A small ring is needed for the wheel axles of a hospital robot, 600 a year. Each 20 mm axle runs in two sealed bearings of 20 x 32 x 7 mm. Their outer rings are held 8 mm apart by a sleeve of 28.5 mm bore. Your part goes on the axle between the two inner rings, which measure 23.7 mm across their shoulders, with the seals just outside that.

The screw at the axle's end clamps collar, inner rings, your part and wheel hub in one stack, with about 10 kN. The bearings must still turn freely when it is tight. The axle sits close to floors that are mopped with disinfectant.

The length decides whether the bearings run freely. It has to equal the 8 mm between the outer rings, or the clamp load would go through the balls. I turn the ring from bar, which gives two faces square to the bore. Turning alone does not secure the length: an ordinary turning tolerance is 0.2 mm either way, and a ring that much too short lets the screw load the balls. So I turn it to 8.1 mm, within 0.05 mm either way, and have both faces ground between two discs to 8 mm, within 0.005 mm either way. The outer sleeve's designer is asked to have the sleeve ground to the same length and tolerance. Any ring then matches any sleeve to within 0.01 mm, and none has to be measured and paired.

The bore is 20.1 mm, so it slides over the axle. The outside is 23.5 mm, just inside the inner rings' shoulders, so it touches neither seal and stays 2.5 mm clear of the outer sleeve. A chamfer of 0.3 mm at each end of the bore leaves about 97 mm² of face. At 10 kN that is 103 MPa, which stainless 303 carries without yielding. It also cuts well and, shut in between two sealed bearings, resists rust, so the ring needs no coating.

CAD program (OpenSCAD, mm):

```openscad
// Inner spacer.

$fn = 96;

AXLE_D = 20;
BEARING_GAP = 8;  // both faces ground, to 0.005 either way, like the outer sleeve's

module bush(bore, d, length, edge = 0.3) {
    r0 = bore / 2;
    r1 = d / 2;
    rotate_extrude()
        polygon([
            [r0 + edge, 0], [r1, 0], [r1, length],
            [r0 + edge, length], [r0, length - edge], [r0, edge]
        ]);
}

bush(AXLE_D + 0.1, 23.5, BEARING_GAP);
```
